On a tracked robot, a spring and its guide screw press the front idler forward. This part holds both against the side wall. Datum: the idler's axle at rest, on the wall's face; x rearward, z up.

- Two M6 screws already enter the wall at x = 45, at z = -9 and z = 12. The part should use them; their washers are 12 mm across.
- The guide screw is an M6 × 40 cap screw along x, 12 mm off the wall at z = 0. It must be fixed in this part, with its head to the rear.
- The spring surrounds that screw, is 12 mm outside and presses rearward at x = 29 with up to 39 N.
- Nothing may stand more than 24 mm off the wall.
- Damp, dusty floors.
- 400 a year of this hand.

Two wall screws and one screw at right angles to them call for an angle bracket. I cut it by laser from 3 mm stainless 304 and bend it once, so it needs neither tooling nor paint.

The foot is a strip 16 mm wide with two 6.6 mm holes, under the screws that are there already. The ear's front face stands at x = 29, where the spring ends. It is 16 mm wide, which supports the whole 12 mm coil, and 20 mm high with rounded corners.

The spring pushes 12 mm off the wall: 39 × 12 = 0.47 N m. On a 16 × 3 mm section that is about 20 MPa, so 3 mm is ample for strength. The guide screw needs the thickness: the ear is tapped M6, and 3 mm gives three turns of thread. With the head tightened against the ear, the screw stays fast while the sliding parts move along it.

The model, in build123d:

```python
"""Far tension bracket. The origin is the brief's datum and x points rearward, but here y points down and z off the wall."""

from build123d import *

PLATE = 3  # thickness of the sheet
AXLE_Z, AXLE_X = 83, 127  # the idler's axle: above the floor, and forward of the track's middle
POST_XS, POST_ZS = (-82, 92), (74, 95)
TENSION_OUT = 12  # the screw's axis from the side plate
SHOE_FLAT = 9
TENSION_L = 20
TENSION_EAR_X = SHOE_FLAT + TENSION_L
TENSION_EAR_R, TENSION_MARGIN = 8, 8
CLEARANCE = {3: 3.4, 4: 4.5, 5: 5.5, 6: 6.6}
X, Y, Z = Vector(1, 0, 0), Vector(0, 1, 0), Vector(0, 0, 1)


def at(origin, way=Z, clock=None):
    """A place whose z axis points along way, and its x axis along clock."""
    return Location(Plane(origin, x_dir=clock or (Y if abs(Vector(way).X) > 0.99 else X), z_dir=way))


def bent_strip(plane, points, thickness):
    """The section of a sheet along its middle line, bent square at a radius of one thickness."""
    line = [Vector(p) for p in points]
    ways = [(b - a).normalized() for a, b in zip(line, line[1:])]
    across = [Z.cross(before + after) * thickness / 2 for before, after in zip([Vector(), *ways], [*ways, Vector()])]
    with BuildSketch(plane) as sketch:
        Polygon(*[p + v for p, v in zip(line, across)], *[p - v for p, v in zip(line, across)][::-1], align=None)
        for p, before, after in zip(line[1:], ways, ways[1:]):
            inward = (after - before) * thickness / 2
            fillet(corners(sketch, p + inward), thickness)
            fillet(corners(sketch, p - inward), 2 * thickness)
    return sketch.sketch


def corners(sketch, *points):
    """The vertices of a sketch that lie at these points."""
    return [sketch.vertices().sort_by_distance(tuple(p))[0] for p in points]


TENSION_BOLT_X = AXLE_X + POST_XS[0]
TENSION_BOLTS = [(TENSION_BOLT_X, z - AXLE_Z) for z in POST_ZS]
hand = 1

ear = TENSION_EAR_X + PLATE / 2
with BuildPart() as bracket:
    line = [(TENSION_BOLT_X, PLATE / 2), (ear, PLATE / 2), (ear, TENSION_OUT + TENSION_EAR_R)]
    extrude(bent_strip(Plane.XZ, line, PLATE), amount=TENSION_EAR_R, both=True)
    fillet(bracket.edges().filter_by(Axis.X).group_by(Axis.Z)[-1], TENSION_EAR_R - 1)
    with BuildSketch():
        SlotCenterPoint((TENSION_BOLT_X, sum(POST_ZS) / 2 - AXLE_Z), TENSION_BOLTS[0], 2 * TENSION_MARGIN)
    extrude(amount=PLATE)
    with Locations(at((ear, 0, TENSION_OUT), X)):
        Hole(6 / 2)  # M6
    with Locations(*TENSION_BOLTS):
        Hole(CLEARANCE[6] / 2)
    if hand > 0:
        mirror(about=Plane.XZ, mode=Mode.REPLACE)

result = bracket.part
```
